- Datum: twist axis of a robot's lower arm where it leaves the gear case below; z up, x forward, y left, mm.
- The piece joins that gear case to the elbow joint.
- Gear case: flat face z 0; five M8 screws from below at radius 44 (0°, ±55°, ±110°); two Ø4 dowels at radius 46, ±82°. A cable liner Ø40 stands 23 up through the face.
- Elbow reducer: axis along y at z 235; face y 67, spigot Ø92 × 3, six M10 on Ø66, pin Ø10 at z 268.
- Cable trunk Ø21: clamped at x 10, y −4, z 100, by a saddle that sits at y 30 on two M5, 34.5 apart along x; leaves on the right above it.
- Hose clamp on the right at z 38.
- A motor stands behind: keep x above −30 up to z 140.
- Elbow buffer Ø30 strikes backward at x 73, y 58, z 146.
- Gauge pin Ø5 for the elbow's zero: enters from the left at x 19.8, z 142.1.
- Loads: 0.6 kN·m at the elbow, 0.4 kN·m twist.
- Yearly need: 400.

Every kilogram here hangs on the shoulder, and the trunk needs a protected way. That calls for a hollow aluminium casting. Sand cores make the tunnel, and A356 in T6 carries the load.

The back runs straight up at x −28, 2 mm inside the limit set by the motor. The section, about 81 × 94 mm with walls of 7 to 11, then leans over to the elbow's hub on the left.

The foot is 22 mm thick, enough for 15 mm of M8 thread. Five screws at 20 kN hold 5 × 20 × 0.15 × 0.044 = 0.66 kN·m against 0.4. The elbow hub is 19 mm thick at its rim and 13 under its screws, and six M10 at 30 kN hold 0.89 kN·m against 0.6.

There are two windows on the right. The upper one stays open: it lets the trunk out, and a driver in to its clamp. The lower one is closed by a cover, which carries the hose clamp. A cast pad in front meets the buffer.

The model, in CadQuery:

```python
"""Lower arm top.

The brief's datum lies at (0, -134, 370) here. J7 is the twist axis, J3 the elbow's.
"""

import math
import cadquery as cq

LOWER_ARM = 605
TWIST_Y = -134  # J7 runs along the lower arm, to the right of the middle plane
TWIST = (0, TWIST_Y)
STOCK = 3  # on the machined faces of castings
DRAFT = 1.5
LEAD_IN = 0.6


def polar(centre, radius, angle):
    return (centre[0] + radius * math.cos(math.radians(angle)), centre[1] + radius * math.sin(math.radians(angle)))


def ring(centre, circle, count, start=0):
    return [polar(centre, circle / 2, start + 360 * k / count) for k in range(count)]


J7_FACE = 370
HUB3_R, HUB3_IN, HUB3_OUT = 68, -64, -80
ARM_SIDE_Y = -190  # face of the side covers
ELBOW = (0, LOWER_ARM)  # J3 in x and z


def outline(plane, w, u0, u1, v0, v1, r):
    """A rectangle with rounded corners, on a plane at level w."""
    k = r * (1 - math.sqrt(0.5))
    origin = {"XY": (0, 0, w), "XZ": (0, w, 0), "YZ": (w, 0, 0)}[plane]
    return (
        cq.Workplane(plane, origin=origin)
        .moveTo(u0, v0 + r)
        .threePointArc((u0 + k, v0 + k), (u0 + r, v0))
        .lineTo(u1 - r, v0)
        .threePointArc((u1 - k, v0 + k), (u1, v0 + r))
        .lineTo(u1, v1 - r)
        .threePointArc((u1 - k, v1 - k), (u1 - r, v1))
        .lineTo(u0 + r, v1)
        .threePointArc((u0 + k, v1 - k), (u0, v1 - r))
        .close()
    )


def drafted_pad(plane, a, b, u0, u1, v0, v1, r, draft):
    """An outline at level a, drawn out to b with draft."""
    inset = abs(b - a) * math.tan(math.radians(draft))
    foot = outline(plane, a, u0, u1, v0, v1, r).val()
    head = outline(plane, b, u0 + inset, u1 - inset, v0 + inset, v1 - inset, r - inset).val()
    return cq.Workplane(obj=cq.Solid.makeLoft([foot, head], True))


def spun(axis, places, profile):
    """A profile of corners (radius, w), revolved about the axis through each place."""
    solids = cq.Workplane("XY")
    for u, v in places:
        if axis == "Y":
            plane = cq.Plane((u, 0, v), (-0.6, 0, -0.8), (0.8, 0, -0.6))
        else:
            plane = cq.Plane((u, v, 0), (-0.6, -0.8, 0), (-0.8, 0.6, 0))
        solids = solids.add(cq.Workplane(plane).polyline(profile).close().revolve(360, (0, 0), (0, 1)))
    return solids


def rods(axis, places, d, a, b):
    return spun(axis, places, [(0, a), (d / 2, a), (d / 2, b), (0, b)])


def taps(axis, places, d, pitch, top, depth):
    """Threaded holes that run up the axis from top, with their tap drill's ends."""
    core, floor = round(d - pitch + 0.001, 1) / 2, top + depth
    end = floor + 2 * pitch
    return spun(axis, places, [(0, top - 0.5), (d / 2, top - 0.5), (d / 2, floor), (core, floor), (core, end),
                               (0, end + core * math.tan(math.radians(20)))])


def flow(rows, count=18):
    """A smooth body through rows (w, sizes...), lofted at even steps on curves that never overshoot them."""
    rates = [[(q - p) / (b[0] - a[0]) for p, q in zip(a, b)] for a, b in zip(rows, rows[1:])]
    slopes = [rates[0], *([2 * p * q / (p + q) if p * q > 0 else 0 for p, q in zip(a, b)] for a, b in zip(rates, rates[1:])), rates[-1]]
    wires = []
    for i in range(count):
        w = rows[0][0] + (rows[-1][0] - rows[0][0]) * i / (count - 1)
        k = max(j for j in range(len(rates)) if rows[j][0] <= w)
        h = rows[k + 1][0] - rows[k][0]
        t = (w - rows[k][0]) / h
        sizes = [(1 + 2 * t) * (1 - t) ** 2 * a + t * (1 - t) ** 2 * h * p + t * t * (3 - 2 * t) * b + t * t * (t - 1) * h * q
                 for a, b, p, q in zip(rows[k], rows[k + 1], slopes[k], slopes[k + 1])]
        wires.append(outline("XY", w, *sizes[1:]).val())
    return cq.Workplane(obj=cq.Solid.makeLoft(wires))


SPIGOT = 3  # how deep a carrier sits in its link
PIN_D = 10
CARRIER_D, CARRIER_CIRCLE = 92, 66

J3_ZERO_AT = -78
# z, then x from and to, y from and to, corner radius
TOP_ROWS = [(J7_FACE - STOCK, -28, 62, -192, -77, 32), (400, -28, 56, -186, -83, 22), (440, -28, 53, -179, -85, 16), (495, -28, 52, -150, -80, 14),
            (515, -29, 54, -138, -75, 13),
            (545, -44, 58, -120, -68, 12), (585, -62, 62, -98, -67, 8), (LOWER_ARM + 20, -60, 60, -78, -67, 4)]
TOP_SIDE = (-27, 48, 382, 452, 10)

elbow_clearance = (
    spun("Y", [ELBOW], [(0, -200), (90, -200), (50, HUB3_OUT - 1), (0, HUB3_OUT - 1)])
    .faces(">Y").edges().fillet(5)
)
hub = (
    spun("Y", [ELBOW], [(0, HUB3_OUT - STOCK), (HUB3_R, HUB3_OUT - STOCK), (HUB3_R + 1, HUB3_IN + STOCK), (0, HUB3_IN + STOCK)])
    .faces("<Y").edges().fillet(6)
)
# meets the J3 buffer just past the folded limit
stop = drafted_pad("YZ", 40, 73, -98, -63, 510, 540, 6, 3).faces(">X").edges().fillet(2)
side = outline("XZ", -160, *TOP_SIDE).extrude(-160 - (ARM_SIDE_Y - STOCK))

form = flow(TOP_ROWS).cut(elbow_clearance).union(hub).union(stop).union(side)

ZERO_GAUGE = 5
J3_ZERO = polar(ELBOW, 95, J3_ZERO_AT)
TOP_SIDE_SCREWS = [(x, z) for x in (-18, 39) for z in (389, 445)]
TOP_CLAMP = (10, 470)
CLAMP_Y = -104
CLAMP_SCREWS = ring(TOP_CLAMP, 34.5, 2, 180)
FOOT_SCREWS, FOOT_DOWELS, FOOT_TOP = [polar(TWIST, 44, a) for a in (-110, -55, 0, 55, 110)], [polar(TWIST, 46, a) for a in (-82, 82)], J7_FACE + 22

# rooms
x, z = TOP_CLAMP
clamp_pad = drafted_pad("XZ", -90, CLAMP_Y, x - 27, x + 27, z - 10, z + 10, 4, DRAFT)
tunnel = flow([(FOOT_TOP, -21, 46, -177, -94, 14), (440, -21, 44, -171, -96, 10), (500, -21, 40, -170, -104, 10), (570, -21, 30, -170, -116, 10)], 8)

piece = (
    form
    .cut(tunnel.cut(clamp_pad))
    .cut(cq.Workplane("XY", origin=(0, TWIST_Y, 340)).circle(38 / 2).extrude(58))
    .cut(outline("XZ", -160, -20.5, 41, 397, 437, 6).extrude(60))
    .cut(outline("XZ", -150, -19, 40, 455, 500, 6).extrude(50))
)

# hub face
piece = piece.cut(rods("Y", [ELBOW], 146, HUB3_IN + STOCK + 0.5, HUB3_IN), clean=False)

# carrier seat, fine-bored with a lead-in
r = CARRIER_D / 2
seat = spun("Y", [ELBOW], [(0, HUB3_IN + 0.1), (r + LEAD_IN + 0.1, HUB3_IN + 0.1), (r, HUB3_IN - LEAD_IN), (r, HUB3_IN - SPIGOT), (0, HUB3_IN - SPIGOT)])
piece = piece.cut(seat, clean=False)

# hub screws, carrier dowel and zero hole
seat_y = HUB3_IN - SPIGOT
piece = (
    piece
    .cut(rods("Y", ring(ELBOW, CARRIER_CIRCLE, 6), 11, seat_y + 0.5, HUB3_OUT - 4), clean=False)
    .cut(rods("Y", [polar(ELBOW, CARRIER_CIRCLE / 2, 90)], PIN_D, seat_y + 0.5, HUB3_OUT - 1), clean=False)
    .cut(rods("Y", [J3_ZERO], ZERO_GAUGE, -73.5, -88), clean=False)
)

# seat of the hub screws
piece = piece.cut(rods("Y", [ELBOW], 90, HUB3_OUT - STOCK - 0.5, HUB3_OUT), clean=False)

# side cover seat, side cover and trunk saddle
piece = (
    piece
    .cut(cq.Workplane("XY").box(86, STOCK + 1, 92, centered=False).translate((-32, ARM_SIDE_Y - STOCK - 1, 364)), clean=False)
    .cut(taps("Y", TOP_SIDE_SCREWS, 4, 0.7, ARM_SIDE_Y, 9), clean=False)
    .cut(taps("Y", CLAMP_SCREWS, 5, 0.8, CLAMP_Y, 9), clean=False)
)

# foot, arm screws, dowels and way of the liner
piece = (
    piece
    .cut(cq.Workplane("XY").box(98, 123, STOCK + 1, centered=False).translate((-32, -196, J7_FACE - STOCK - 1)), clean=False)
    .cut(taps("Z", FOOT_SCREWS, 8, 1.25, J7_FACE, 15), clean=False)
    .cut(rods("Z", FOOT_DOWELS, 4.02, J7_FACE - 0.5, J7_FACE + 7), clean=False)
    .cut(rods("Z", [TWIST], 44, J7_FACE - 0.5, FOOT_TOP + 3), clean=False)
)

result = piece
```
